On a small four-rotor aircraft this plate carries the battery above the electronics. Datum: aircraft centre, nose toward -y; mm.

Supports, all with M3 threads:
- Four posts at (±16, ±32), each with a 4.7 spigot rising 1.5 above its shoulder.
- Plain posts at (±15.5, -68) and (±13, 62).

Other neighbours:
- Two camera brackets, each with an upright tab 4.5 long, 2.2 thick and 2 high, at (±15, -55).
- A camera at y = -54 that tilts up between the brackets; its lens is 14 across and needs open sky.
- Two battery leads, 4.2 thick, rising at (±3.2, 62).
- Two battery straps, 15 x 1.5.

The 0.9 kg battery presses down with up to 52 N near (0, -5). Outdoors, dry. Every gram counts. 500 a year.

The battery's push falls between the four middle posts, 64 mm apart along the plate. The weakest section is at y = -9, where a cross slot and two strap slots leave 13 mm of width. There 52 N gives about 51 MPa in a 2.5 mm plate, roughly a tenth of what 7075-T6 yields at.

The plate is drilled and cut out from its underside in one set-up, then black anodised. Holes of 4.8 mm fit the posts' spigots and have a lead-in below, so the plate drops on easily. The other posts get 3.2 mm holes, which allow for their tolerance.

The strap slots are 16 x 2.5 mm, two on each side. Of the four slots of 7 x 2.5 mm, the front two take the camera brackets' tabs. The nose is open over 19 mm for the lens, and a notch in the tail passes the battery leads. The remaining windows in the middle save weight.

The part in CadQuery (millimetres):

```python
"""Top plate."""

import math
import cadquery as cq

TOP_T = 2.5
M3_HOLE = 3.2
LEAD_IN = 0.3
NOSE_POST, MID_POST, TAIL_POST = (15.5, -68), (16, 32), (13, 62)
PILOT_D = 4.7
POST_PLAY = 0.1
SLOT_W = 2.5
STRAP_X, STRAP_L, STRAP_YS = 16.5, 16, (-8, 18)
TAB_X, TAB_SLOT_L, TAB_YS = 15, 7, (-55, -42)
WINDOW_W, WINDOWS = 17, ((2, 10), (-16.5, 8))   # y and length
TIE_HOLE_X, TIE_HOLE_YS = 12, (8, -20)


def pair(x, y):
    return [(x, y), (-x, y)]


def four(x, y):
    return [(x, y), (-x, y), (-x, -y), (x, -y)]


def both_sides(half):
    """Corners (x, y, radius) of the side at +x, from nose to tail, and then their mirror images."""
    return half + [(-x, y, r) for x, y, r in reversed(half) if x]


def rounded(corners):
    """The outline inside corners (x, y, radius), each rounded by its radius."""
    points, turns = [cq.Vector(x, y) for x, y, _ in corners], []
    for k, (point, (_, _, r)) in enumerate(zip(points, corners)):
        back, on = (points[k - 1] - point).normalized(), (points[(k + 1) % len(points)] - point).normalized()
        half = math.acos(back.dot(on)) / 2
        reach = r / math.tan(half)
        turns.append((point + back * reach, point + (back + on).normalized() * (r / math.sin(half) - r), point + on * reach))
    last = turns[-1][2]
    outline = cq.Workplane("XY").moveTo(last.x, last.y)
    for start, middle, end in turns:
        if (start - last).Length > 1e-6:
            outline = outline.lineTo(start.x, start.y)
        outline = outline.threePointArc(middle, end)
        last = end
    return outline.close()


MID_POSTS = four(*MID_POST)

ear, notch = 6, TAIL_POST[1] - 2.5
outside = [(NOSE_POST[0] - ear, -47, 2), (NOSE_POST[0] - ear, NOSE_POST[1] - ear, ear), (NOSE_POST[0] + ear, NOSE_POST[1] - ear, ear),
           (NOSE_POST[0] + ear, -58, 20), (19.5, -44, 20), (22, -30, 20), (22, 8, 40), (21, 34, 8), (17.5, 41, 8),
           (17.5, TAIL_POST[1] + 4.5, 4.5), (7.5, TAIL_POST[1] + 4.5, 3), (5, notch, 2)]
plate = rounded(both_sides(outside)).extrude(TOP_T)

# straight slots
slots = (
    cq.Workplane("XY")
    .pushPoints([p for y in STRAP_YS for p in pair(STRAP_X, y)]).slot2D(STRAP_L, SLOT_W, 90)
    .pushPoints([p for y in TAB_YS for p in pair(TAB_X, y)]).slot2D(TAB_SLOT_L, SLOT_W, 90)
    .pushPoints([(0, -9)]).slot2D(26, SLOT_W)
    .pushPoints(pair(4.5, 17.5)).slot2D(12, 3.5, 90)
    .extrude(TOP_T)
)
plate = plate.cut(slots)

for y, length in WINDOWS:
    window = (
        cq.Workplane("XY", origin=(0, y, 0))
        .box(WINDOW_W, length, TOP_T, centered=(True, True, False))
        .edges("|Z").fillet(2)
    )
    plate = plate.cut(window)

# bowed slot, its centre line through (-7.5, -37.5), (0, -36) and (7.5, -37.5)
bow_r, bow_y = 19.5, -55.5
bow_angle = math.asin(7.5 / bow_r)
outer, inner = bow_r + SLOT_W / 2, bow_r - SLOT_W / 2
outer_x, outer_y = outer * math.sin(bow_angle), bow_y + outer * math.cos(bow_angle)
inner_x, inner_y = inner * math.sin(bow_angle), bow_y + inner * math.cos(bow_angle)
bow = (
    cq.Workplane("XY")
    .moveTo(-outer_x, outer_y)
    .threePointArc((0, bow_y + outer), (outer_x, outer_y))
    .tangentArcPoint((inner_x, inner_y), relative=False)
    .threePointArc((0, bow_y + inner), (-inner_x, inner_y))
    .tangentArcPoint((-outer_x, outer_y), relative=False)
    .close()
    .extrude(TOP_T)
)
plate = plate.cut(bow)

plate = plate.cut(rounded(both_sides([(0, 24, 1.2), (5, 39, 2), (0, 46.5, 1.5)])).extrude(TOP_T))
for side in (1, -1):
    plate = plate.cut(
        cq.Workplane("XY").pushPoints([(side * 5.7, 48.5)]).slot2D(16, 3.4, 90 + side * 29).extrude(TOP_T)
    )

# screw, tie and post holes
holes = (
    cq.Workplane("XY")
    .pushPoints(pair(*NOSE_POST) + pair(*TAIL_POST) + [p for y in TIE_HOLE_YS for p in pair(TIE_HOLE_X, y)])
    .circle(M3_HOLE / 2)
    .pushPoints(MID_POSTS).circle((PILOT_D + POST_PLAY) / 2)
    .extrude(TOP_T)
)
plate = plate.cut(holes)

# the post holes are chamfered where they open in the underside
plate = (
    plate.faces("<Z").edges("%CIRCLE")
    .filter(lambda e: abs(e.radius() - (PILOT_D + POST_PLAY) / 2) < 1e-4)
    .chamfer(LEAD_IN)
)

result = plate
```
